The control bay of a battery crane needs a removable front that keeps out dust and carries two vacuum gauges and an alarm. With y from the machine's middle and heights from the floor, the opening lies between side panels 694 mm apart, leg tops at 170 and a deck at 895; between the legs, 580 mm apart, it runs on down to a floor plate at 110, and below 170 two partitions cross the panel's plane, from y = ±95 to ±105. M6 threads wait in the corner posts at y = ±330, heights 208 and 857. The gauges need 52 mm holes at y = ±38, height 861, the alarm a 22.3 mm hole at y = 150, height 866, and a grommet for the pendant's cable a 16 mm hole at y = −150, height 860. It bears no load beyond its instruments. Thirty a year.

One flat sheet does the job, since the posts behind it give the support. I use 2 mm mild steel, laser-cut with all its holes in one pass, then powder-coated.

The sheet is 693 mm wide, which leaves 0.5 mm to each side panel, and runs from height 172 to 894. The 2 mm gap below and 1 mm gap above let it drop into place without scraping the painted legs and deck. Corners are rounded by 2 mm.

A straight lower edge wouldn't keep dust out: between the legs it would stop 62 mm above the floor plate. So three tongues run on down to height 112, one from y = −93 to 93 and one on each side from ±107 to ±288, which leaves 2 mm to the floor plate, partitions and legs. Their bottom corners are cut off by 8 mm to clear the welds. They add 0.5 kg.

Four 6.6 mm clearance holes meet the posts' threads, so four screws free the whole bay for service. The panel weighs about 8.3 kg (7.8 kg for 693 × 722 × 2 mm of steel, and 0.5 kg for the tongues), which one person can lift away. The gauges, alarm and cable stay connected, so it has to be set down close by.

The part in build123d (millimetres):

```python
"""Front panel, drawn flat as seen from the front: x is the machine's y, y is the height from the floor, and z runs forward from the posts."""

import math
from build123d import *

CLEAR = {3: 3.4, 4: 4.5, 5: 5.5, 6: 6.6, 8: 9, 10: 11, 12: 13.5, 16: 17.5}
HALF = 350
FLOOR = 110
SILL = 170
TOP = 900
SKIN = HALF - 3
DECK_T, PANEL_T = 5, 2
EAVES = TOP - DECK_T
POST_HOLE = 17
POST_END = 38
PANEL_Z = (SILL + POST_END, EAVES - POST_END)
PANEL_HOLE = 22.3
METER_HOLE = 52
PENDANT_WAY, PENDANT_WAY_D = (-150, 860), 16
GAUGE_AT = [(-38, 861), (38, 861)]
SOUNDER_AT = (150, 866)
TONGUES, TONGUE_CUT = [(-288, -107), (-93, 93), (107, 288)], 8  # between legs and partitions; the cut corners clear the welds
BOTH = (-1, 1)


def rounding(before, corner, after, radius):
    """Start, middle and end of the arc that rounds a corner, and the angle turned to the left."""
    come, go = (corner - before).normalized(), (after - corner).normalized()
    angle = math.atan2(come.cross(go).Z, come.dot(go))
    back = radius * math.tan(abs(angle) / 2)
    middle = corner + (go - come).normalized() * (math.hypot(radius, back) - radius)
    return corner - come * back, middle, corner + go * back, math.degrees(angle)


def face_through(turns):
    """A face whose rim runs through points, and through arcs given by three points."""
    edges = []
    for turn, following in zip(turns, turns[1:] + turns[:1]):
        if len(turn) == 3:
            edges.append(Edge.make_three_point_arc(*turn))
        if (turn[-1] - following[0]).length > 1e-6:
            edges.append(Edge.make_line(turn[-1], following[0]))
    face = Face(Wire(edges))
    return face if face.normal_at().Z > 0 else -face


def outline(*corners):
    """A face through corners (x, y), or (x, y, radius) where they are rounded."""
    spots = [Vector(*corner[:2]) for corner in corners]
    return face_through([rounding(spots[k - 1], spots[k], spots[(k + 1) % len(spots)], corner[2])[:3] if len(corner) > 2 else (spots[k],) for k, corner in enumerate(corners)])


def oblong(x0, x1, y0, y1, radius=0):
    return outline(*[(x, y, radius) if radius else (x, y) for x, y in ((x0, y0), (x1, y0), (x1, y1), (x0, y1))])


def holes(diameter, spots):
    """Through holes along z."""
    with Locations(*[(x, y) for x, y in spots]):
        Hole(diameter / 2)


with BuildPart() as part:
    extrude(oblong(0.5 - SKIN, SKIN - 0.5, SILL + 2, EAVES - 1, 2), PANEL_T)
    for left, right in TONGUES:
        low = FLOOR + 2
        extrude(outline((left, SILL + 2), (left, low + TONGUE_CUT), (left + TONGUE_CUT, low), (right - TONGUE_CUT, low), (right, low + TONGUE_CUT), (right, SILL + 2)), PANEL_T)
    holes(CLEAR[6], [(s * (SKIN - POST_HOLE), z) for s in BOTH for z in PANEL_Z])
    holes(PENDANT_WAY_D, [PENDANT_WAY])
    holes(METER_HOLE, GAUGE_AT)
    holes(PANEL_HOLE, [SOUNDER_AT])

result = part.part
```
